On a motor-driven ball screw, a lock nut has to clamp the inner rings of the fixed bearings, but the screw's thread starts too far out for the nut to reach them. This part bridges the gap.

Measured from the screw's shoulder:
- bearing pair, 10 mm bore, from 0 to 16 mm; inner ring about 15 mm outside;
- 10 mm shank, with an M10x1 thread from 26 to 38 mm;
- lock nut 5 mm thick, which must sit wholly on the thread, within reach of a spanner;
- the fixed bearing block reaches to 28 mm; beyond the bearings its bore is 20 mm;
- a coupling begins at 43 mm.

It turns with the screw at up to 240 rpm and takes up to 1,100 N of thrust besides the nut's clamping. 400 a year.

The nut must start beyond the block, at 28 mm, for a spanner to reach it, and must end by 38 mm, so a spacer of 12 to 17 mm would do. I make it 13 mm: the nut then sits from 29 to 34 mm, with thread to spare on both sides.

The outside is 14 mm. That presses on the inner ring alone and clears the block's bore by 3 mm all round. The bore is 10.2 mm, which slides over shank and thread without force.

Thrust is no concern: 1,100 / (π / 4 x (14² - 10.2²)) = 15 MPa. What matters is that the ends are square, or the nut would bend the screw. So the piece is bright 303 bar, drilled and faced on the lathe. Bar of 14 mm needs no turning outside and no coating.

The part in build123d (millimetres):

```python
"""Bearing spacer. z = 0 is the end that bears on the inner ring, 16 mm from the screw's shoulder; z runs outward to the nut."""

import itertools
from build123d import *

UP = (0, 0, 1)
DOWN = (0, 0, -1)
RIGHT = (1, 0, 0)
BACK = (0, 1, 0)


def grid(x, y, z):
    """All points with these coordinates; each may be one number or several."""
    return list(itertools.product(*(v if isinstance(v, (tuple, list)) else (v,) for v in (x, y, z))))


ON_FACE = (Align.CENTER, Align.CENTER, Align.MIN)
IN_FACE = (Align.CENTER, Align.CENTER, Align.MAX)


def facing(points, way):
    """A place at each point, with its z along way."""
    return [Location(Plane(p, BACK if abs(way[0]) > 0.9 else UP if abs(way[0]) > 0.1 else RIGHT, way)) for p in points]


def boss(points, way, d, h):
    with Locations(*facing(points, way)):
        Cylinder(d / 2, h, align=ON_FACE)


def holes(points, way, d, depth):
    """Holes into a face that looks along way."""
    with Locations(*facing(points, way)):
        Cylinder(d / 2, depth, align=IN_FACE, mode=Mode.SUBTRACT)


length = 13
neck = 14

with BuildPart() as part:
    boss(grid(0, 0, 0), UP, 14, length)
    if neck > 14:
        boss(grid(0, 0, length), DOWN, neck, length - 13)
    holes(grid(0, 0, 0), DOWN, 10.2, length)

result = part.part
```
